Last gear of a small greased drive: 1.3 N m lasting, 2.0 peak, 70 rpm, both ways. We need 100,000 a year, two per product.

Its pinion has 12 teeth, module 0.7, 20 degrees, profile shift +0.3, on an axis 29.61 mm away; ratio 6:1. Count z from the lower end of the pinion's teeth. The shaft has a knurl 9.0 across from z 3.3 to 17.3, and below it a collar, 10.4 across, that ends at 3.3. A ball bearing starts at 17.3.

Three things are close. A fixed bearing boss, 20 across, rises round the shaft to z 2.3. A wheel on the pinion's axis overhangs you from z 8.8 upward and comes within 13.7 mm of the shaft's axis. The case round you has a radius of 26.7. The shaft may rise by 0.3.

6:1 on 12 teeth means 72, so the pitch radius is 25.2 mm and the tip clears the case by 0.8. At 1.3 N m the teeth carry 52 N. I make them 8 mm wide, from z -0.2 to 7.8, which leaves 1.0 mm under the overhanging wheel and 0.7 when the shaft rises. With 7.8 mm in mesh and a form factor of 0.44 the root sees 22 MPa, and about 33 at the peak. Moulded acetal bears that and runs well in grease.

The web sits high, from z 3.3 to 5.8. The hollow under it takes in the bearing boss with 1.0 mm to spare, so the gear needs no height of its own above the boss.

The hub, 14.5 across, goes up beside the wheel to z 16.7, just short of the bearing. That gives 13.4 mm of bore. At 8.9 mm it is pressed on the 9.0 knurl and stops on the collar.

CAD program (build123d, mm):

```python
"""Output gear."""

import math
from functools import cache
from build123d import *

DRAFT = 1.0
RIB_DRAFT = 0.6
PRESSURE_ANGLE = 20
SPUR_MODULE = 0.7
GEAR_TEETH = 72
GEAR_BACKLASH = 0.14
GEAR_Z, GEAR_W, GEAR_RIM_D, GEAR_WEB, GEAR_HUB_D, GEAR_HUB_ZS = 24.5, 8, 44, 2.5, 14.5, (28, 41.4)
KNURL_D = 9
KNURL_GRIP = 0.1


def tan(degrees):
    return math.tan(math.radians(degrees))


def polar(r, degrees):
    return r * math.cos(math.radians(degrees)), r * math.sin(math.radians(degrees))


def peg(spots, d, z0, z1, draft=RIB_DRAFT, mode=Mode.ADD):
    """Round bosses or holes, d across at z0, that narrow by their draft toward z1."""
    radii = [d / 2, d / 2 - abs(z1 - z0) * tan(draft)][::1 if z1 > z0 else -1]
    with Locations(*[(x, y, (z0 + z1) / 2) for x, y in spots]):
        if draft:
            Cone(*radii, abs(z1 - z0), mode=mode)
        else:
            Cylinder(d / 2, abs(z1 - z0), mode=mode)


def bore(spots, d, z0, z1, draft=0.0):
    peg(spots, d, z0, z1, draft, Mode.SUBTRACT)


def section(points, plane=Plane.XZ):
    with BuildSketch(plane) as sketch:
        with BuildLine():
            Polyline(*points, close=True)
        make_face()
    return sketch.sketch


def turned(points, mode=Mode.ADD):
    """A body of revolution about z from its (r, z) corners."""
    revolve(section(points), Axis.Z, mode=mode)


def gear_outline(teeth, module, z, shift=0.0, backlash=0.0, helix=0.0):
    """Involute teeth at height z, where one points along +x at z = 0."""
    pitch_r, pitch = teeth * module / 2 / math.cos(math.radians(helix)), 360 / teeth
    base = pitch_r * math.cos(math.atan(tan(PRESSURE_ANGLE) / math.cos(math.radians(helix))))
    tip, root = pitch_r + (1 + shift) * module, pitch_r - (1.25 - shift) * module
    involute = lambda r: math.tan(math.acos(base / r)) - math.acos(base / r)
    thickness = math.pi * pitch_r / teeth + 2 * shift * module * tan(PRESSURE_ANGLE) - backlash
    half = lambda r: math.degrees(thickness / 2 / pitch_r + involute(pitch_r) - involute(max(r, base)))
    foot, twist, edges = max(root, base), math.degrees(z * tan(helix) / pitch_r), []
    spot = lambda r, a, side: Vector(*polar(r, a + side * half(r)), z)
    for k in range(teeth):
        a = twist + k * pitch
        for side in (-1, 1):
            edges.append(Edge.make_three_point_arc(*[spot(r, a, side) for r in (foot, (foot + tip) / 2, tip)]))
            if foot > root:
                edges.append(Edge.make_line(spot(root, a, side), spot(foot, a, side)))
        edges += [Edge.make_line(spot(tip, a, -1), spot(tip, a, 1)), Edge.make_line(spot(root, a, 1), spot(root, a + pitch, -1))]
    return Face(Wire(edges))


@cache
def make_output_gear():
    """From the lower face of its teeth."""
    (web, top), hole = (z - GEAR_Z for z in GEAR_HUB_ZS), (KNURL_D - KNURL_GRIP) / 2
    with BuildPart() as gear:
        extrude(gear_outline(GEAR_TEETH, SPUR_MODULE, 0, backlash=GEAR_BACKLASH), GEAR_W, dir=(0, 0, 1))
        bore([(0, 0)], GEAR_RIM_D + 0.2, 0, web, 2 * DRAFT)
        bore([(0, 0)], GEAR_RIM_D + 0.2, GEAR_W, web + GEAR_WEB, 2 * DRAFT)
        peg([(0, 0)], GEAR_HUB_D, web + GEAR_WEB, top, DRAFT)
        turned([(0, web), (hole + 0.4, web), (hole, web + 0.4), (hole, top - 0.4), (hole + 0.4, top), (0, top)], Mode.SUBTRACT)
    return gear.part


result = make_output_gear()
```
